- In an exoskeleton's thigh tube, a cord pulls this part down onto a coil spring as the knee bends.
- Datum: the tube's axis. The tube's bore is 22 mm.
- Spring: 20.5 mm outside, 3 mm wire, ground end; it pushes with 211 to 425 N over a stroke of 26.4 mm.
- The cord ends in an M5 threaded stud on the axis. The part's place on the stud sets the preload, and an M5 lock nut, 9.2 mm over its corners, sits on top.
- Setting is done from above, through a bore of 18.2 mm.
- With the knee straight and the thigh at its shortest, a rod with a 15 mm bore ends 7 mm above the spring.
- Some damp gets in; grease is not allowed, as a brake lies below.
- 200 pieces a year.

It has to bear on a spring, slide without grease and turn on a thread, which makes it a lathe part. I use 6061, hard-anodised for the dry sliding.

The flange is 21.6 mm across, 0.4 mm under the tube's bore, and covers the whole end of the spring. It is 3 mm thick, so 4 mm stays free below the rod; the nut stands up into the rod's bore. A pilot 12.5 mm across and 8 mm long reaches into the spring, whose inside is 14.5 mm. It is there for the thread's length: with 1 mm free all round it doesn't touch the spring, which the tube already keeps within 0.75 mm of the axis.

The M5 thread runs through flange and pilot, 11 mm in all, over twice its diameter for 425 N in aluminium.

To turn it from above, the flange has two 2 mm holes for a pin spanner, 7.5 mm from the axis. Their outer edges lie at 8.5 mm, inside the 9.1 mm radius of the access bore, and their inner edges clear both nut and pilot.

The model, in build123d:

```python
"""Spring slider, on the tube's axis. z = 0 is the flange's upper face, and z points down, into the spring."""

from build123d import *

SIDES = (-1, 1)
LEAD = 0.5
KNEE_SPRING = dict(wire=3, outer=20.5, active_coils=19, free_length=126, fitted_length=100)  # its ends are ground, to bear all round
SLIDER_D, SLIDER_T, SLIDER_PILOT, SPANNER_R, SPANNER_D = 21.6, 3, 8, 7.5, 2  # with two holes for a pin spanner
Z = Vector(0, 0, 1)


def facing(at, way):
    """The place at a point whose z points that way."""
    return Plane(origin=at, z_dir=way).location


def turned(*outline):
    """A solid of revolution about z, from (radius, z) corners."""
    with BuildPart() as part:
        with BuildSketch(Plane.XZ):
            Polygon(*outline, align=None)
        revolve(axis=Axis.Z)
    return part.part


def hole(at, way, d, depth, lead=0, lead_out=0):
    """Cuts a hole from a point into the piece being built, with chamfers at its mouths."""
    mouth = [(d / 2 + lead, 0), (d / 2, lead)] if lead else [(d / 2, 0)]
    far = [(d / 2, depth - lead_out), (d / 2 + lead_out, depth)] if lead_out else [(d / 2, depth)]
    add(facing(at, way) * turned((0, 0), *mouth, *far, (0, depth)), mode=Mode.SUBTRACT)


def shaft(*steps):
    """The outline of a shaft from z = 0 upward, through (diameter, end) steps, with a lead-in at both ends."""
    corners, z = [], 0
    for d, end in steps:
        corners += [(d / 2, z), (d / 2, end)]
        z = end
    (r0, z0), (r1, z1) = corners[0], corners[-1]
    return [(r0 - LEAD, z0), (r0, z0 + LEAD), *corners[1:-1], (r1, z1 - LEAD), (r1 - LEAD, z1)]


def ring(outline, bore):
    """A turned piece with a plain bore."""
    return turned((bore / 2, outline[0][1]), *outline, (bore / 2, outline[-1][1]))


SLIDER = shaft((SLIDER_D, SLIDER_T), (KNEE_SPRING["outer"] - 2 * KNEE_SPRING["wire"] - 2, SLIDER_T + SLIDER_PILOT))

with BuildPart() as slider:
    add(ring(SLIDER, 5))
    for s in SIDES:
        hole((s * SPANNER_R, 0, 0), Z, SPANNER_D, SLIDER_T)

result = slider.part
```
